This housing closes the rear end of an oil-filled conveyor drum and carries its shell, 136 mm outside and bored to 132 mm for 37 mm, at 275 rpm under 2,250 N of belt load. Measured inward from the shell's end, it takes a 6206 bearing (62 x 16) from 13 mm, a 35 x 50 x 7 lip seal from 2 mm, and a 54 mm labyrinth ring from 6 mm outside to 1.5 mm inside, the last two changed from outside, as is the oil, through M10 x 1 plugs with 8 mm threads and 14 mm sealing rings. Jets and detergent strike it, no screw may enter the belt face, and 2,000 a year are needed, plus 2,000 of the same blank for the front end, where a 127 mm gear ring seats at 33 mm on six M4 screws on a 119 mm circle.

Turned from bar, the housing would start as a 4.8 kg slug, 136 across and 42 long, and lose more than half. With 4,000 blanks a year I cast it in 304 and finish it on the lathe. The six inner bosses and the 127 recess serve only the front version.

It is pressed into the shell at 132.1, which is 0.1 tight, until a 136 lip stops on the shell's end. No screw is needed. A 2 mm O-ring in a groove of 128.8 is squeezed to 1.6, or 20%.

The belt load stands still while the outer ring turns, so a loose ring would creep. Its seat is 0.035 tight, because 304 grows more than bearing steel when warm.

Seal and labyrinth seats widen outward, so both parts come out that way. The 98 mm boss gives the oil ports 11 mm of metal; the plain web has 6.5, less than the plug's thread. Two opposite ports let one drain while the other admits air.

The part in CadQuery (millimetres):

```python
"""Rear housing."""

import math
import cadquery as cq


def C(size):
    return cq.Sketch.chamfer, size


def R(size):
    return cq.Sketch.fillet, size


PRESS = 0.1  # interference of the housings in the shell
MAIN_BEARING = (30, 62, 16)  # ISO 15 6206, clearance C3: bore, outside, width
SEAL_D = 50
SEAL_W = 7
BORE_CLIPS = {62: (2, 65, 2.15, 7.3, 5.5), 42: (1.75, 44.5, 1.85, 5.9, 4.1), 35: (1.5, 37, 1.6, 5.4, 3.4)}  # DIN 472
SHELL_D = 136
SHELL_BORE, SHELL_SEAT_D, HOUSING_L = 130, 132, 36
BOSS_D, BOSS_H = 98, 6
STOP_T, SEAM = 1.5, 0.3  # the housing's lip, which stops on the end of the shell, and the chamfers where they meet
HOUSING_WEB, HOUSING_HUB_D, HOUSING_INSIDE_D = 5, 72, 123
CORD_GROOVE_D = 128.8
CORD_GROOVE_W = 2.65
CORD_Z = 27
MAIN_Z, MAIN_SEAT_D = 13, MAIN_BEARING[1] - 0.035  # main bearing's outer side, and its seat: P7, tight even when warm, hence C3 play
LABYRINTH_SEAT_D = 54
LABYRINTH_SEAT_Z, SEAL_Z, SEAL_RIB_BORE, BEARING_SHOULDER_D = 1.5, 2, 44, 52  # ring, seal and bearing each have a shoulder
COLLAR_Z = MAIN_Z + MAIN_BEARING[2]
RIM_D = 127
RIM_Z = 33
RIM_SCREW_R = 59.5
RIM_SCREWS = 6
RIM_BOSS_D = 10
OIL_PORT_D = 10
OIL_PORT_R = 41.5
OIL_PORTS = [(0, OIL_PORT_R), (0, -OIL_PORT_R)]
HOUSING_FACE = [(BOSS_D, -BOSS_H, C(0.5)), (BOSS_D, -STOP_T), (SHELL_D, -STOP_T, C(SEAM))]
HOUSING_SEAT = [(SHELL_SEAT_D + PRESS, HOUSING_L, C(0.8)), (SHELL_SEAT_D + PRESS, 0), (SHELL_D, 0, C(SEAM))]
HOUSING_RECESS = [(RIM_D, HOUSING_L, C(0.3)), (RIM_D, RIM_Z), (HOUSING_INSIDE_D, RIM_Z)]
HOUSING_POCKET = [(HOUSING_INSIDE_D, HOUSING_WEB, R(3)), (HOUSING_HUB_D, HOUSING_WEB, R(3))]
HOUSING_BORE = [(MAIN_SEAT_D, HOUSING_L, C(1)), (MAIN_SEAT_D, MAIN_Z), (BEARING_SHOULDER_D, MAIN_Z), (BEARING_SHOULDER_D, MAIN_Z - 1), (SEAL_RIB_BORE, MAIN_Z - 1)]
HOUSING_MOUTH = [(LABYRINTH_SEAT_D, -BOSS_H, C(0.3)), (LABYRINTH_SEAT_D, LABYRINTH_SEAT_Z), (SEAL_D, LABYRINTH_SEAT_Z, C(0.7)),
                 (SEAL_D, SEAL_Z + SEAL_W), (SEAL_RIB_BORE, SEAL_Z + SEAL_W)]


def half_section(corners):
    points = [(d / 2, z) for d, z, *_ in corners]
    section = cq.Sketch().polygon([*points, points[0]])
    for d, z, (edge, size) in [corner for corner in corners if len(corner) == 3]:
        edge(section.reset().vertices(cq.selectors.NearestToPointSelector((d / 2, z, 0))), size)
    return section.reset()


def turned(corners):
    return cq.Workplane("XZ").placeSketch(half_section(corners)).revolve(360, (0, 0, 0), (0, 1, 0))


def ring(bore, outside, start, length):
    return cq.Workplane("XY", origin=(0, 0, start)).circle(outside / 2).circle(bore / 2).extrude(length)


def on_circle(edge, d):
    """Whether an upright edge stands on a circle about the axis."""
    center = edge.Center()
    return abs(math.hypot(center.x, center.y) - d / 2) < 0.01


def bore_groove(seat, start):
    return ring(seat - 1, BORE_CLIPS[seat][1], start, BORE_CLIPS[seat][2])


def rim_bosses():
    """The bosses for the geared rim's screws, blended into the housing's wall."""
    bosses = cq.Workplane("XY").polarArray(RIM_SCREW_R, 0, 360, RIM_SCREWS).circle(RIM_BOSS_D / 2).extrude(RIM_Z)
    return (
        ring(HOUSING_INSIDE_D, SHELL_BORE, 0, RIM_Z)
        .union(bosses)
        .edges("|Z")
        .filter(lambda edge: on_circle(edge, HOUSING_INSIDE_D))
        .fillet(2)
    )


def housing_body():
    """Both end housings come from one casting."""
    return (
        turned([*HOUSING_FACE, *HOUSING_SEAT[::-1], *HOUSING_RECESS, *HOUSING_POCKET, (HOUSING_HUB_D, HOUSING_L),
                *HOUSING_BORE, *HOUSING_MOUTH[::-1]])
        .cut(bore_groove(MAIN_BEARING[1], COLLAR_Z))
        .union(rim_bosses())
        .cut(ring(CORD_GROOVE_D, SHELL_D, CORD_Z - CORD_GROOVE_W / 2, CORD_GROOVE_W))
    )


oil_ports = (
    cq.Workplane("XY", origin=(0, 0, -BOSS_H))
    .pushPoints(OIL_PORTS)
    .circle(OIL_PORT_D / 2)
    .extrude(BOSS_H + HOUSING_WEB + 3)
)

result = housing_body().cut(oil_ports)
```
